A vertical linear axis hangs over the clamps of a laser welder. Its lower end is open, and this part must close it against spatter. Dimensions are in mm from the screw's axis: across, and away from the mounting face.

- The end face of the axis's base reaches from −41 to +21 and has M5 threads at (±37, −29) and (±54, −9).
- A small bar that holds the front cover has M4 threads at (±19, +35.5). The part must carry it.
- Covers beside and in front reach ±64.5 across and +43 outward. They stop 0.5 short of the base's end.
- Clamp arms pass 39 below the base's end.
- The screw's thrust does not reach this part; it carries only the cover.
- 120 a year.

Little force acts here, so covering the opening and holding the cover bar decide the shape. The plate is 129 × 84 mm, flush with the side covers, the front cover and the mounting face. It seats on the base alone, because the covers stop 0.5 mm short.

I mill it from 6061 bar, 10 mm thick. That sinks the M5 heads 0.5 mm below the face and leaves 4.5 mm of metal under them. The two M4 screws for the cover bar are sunk in the same way. With nothing standing out, 29 mm remains to the clamp arms.

Thin sheet would close the hole too, but its screw heads would stand out and collect spatter, and it would flex where it holds the bar. The four corners have a 4 mm radius, since hands reach under this end when work is loaded. All holes are cut from one face, in one clamping.

The part in CadQuery (millimetres):

```python
"""Z end plate."""

import cadquery as cq

CLEAR = {4: 4.5, 5: 5.5}
HEAD_ROOM = {4: 8, 5: 9.5}
WIDTH = 126
PLATE_W = 129
TROUGH = 56
SEAT_Z = 36
SCREW_Z = 41
COVER_Z = 84
COVER_T = 2.5
COVER_BAR = (12, 70, 10)
COVER_BAR_HOLES = 38
COVER_BAR_Z = COVER_Z - COVER_T - COVER_BAR[2] / 2
END_T = 10


def counterbore(body, spots, m):
    """Through holes that sink a cap screw's head 0.5 under the face."""
    return (
        body.faces(">Z")
        .workplane(origin=(0, 0, 0))
        .pushPoints(spots)
        .cboreHole(CLEAR[m], HEAD_ROOM[m], m + 0.5)
    )


def end_screws():
    """Across and up, in the base's end faces."""
    half = [(TROUGH / 2 + 9, 12), (WIDTH / 2 - 9, SEAT_Z - 4)]
    return half + [(-y, z) for y, z in half]


low, top = -SCREW_Z, COVER_Z - SCREW_Z
plate = (
    cq.Workplane("XY")
    .center(0, (low + top) / 2)
    .rect(PLATE_W, top - low)
    .extrude(END_T)
    .edges("|Z")
    .fillet(4)
)
plate = counterbore(plate, [(y, z - SCREW_Z) for y, z in end_screws()], 5)
plate = counterbore(plate, [(x, COVER_BAR_Z - SCREW_Z) for x in (-COVER_BAR_HOLES / 2, COVER_BAR_HOLES / 2)], 4)

result = plate
```
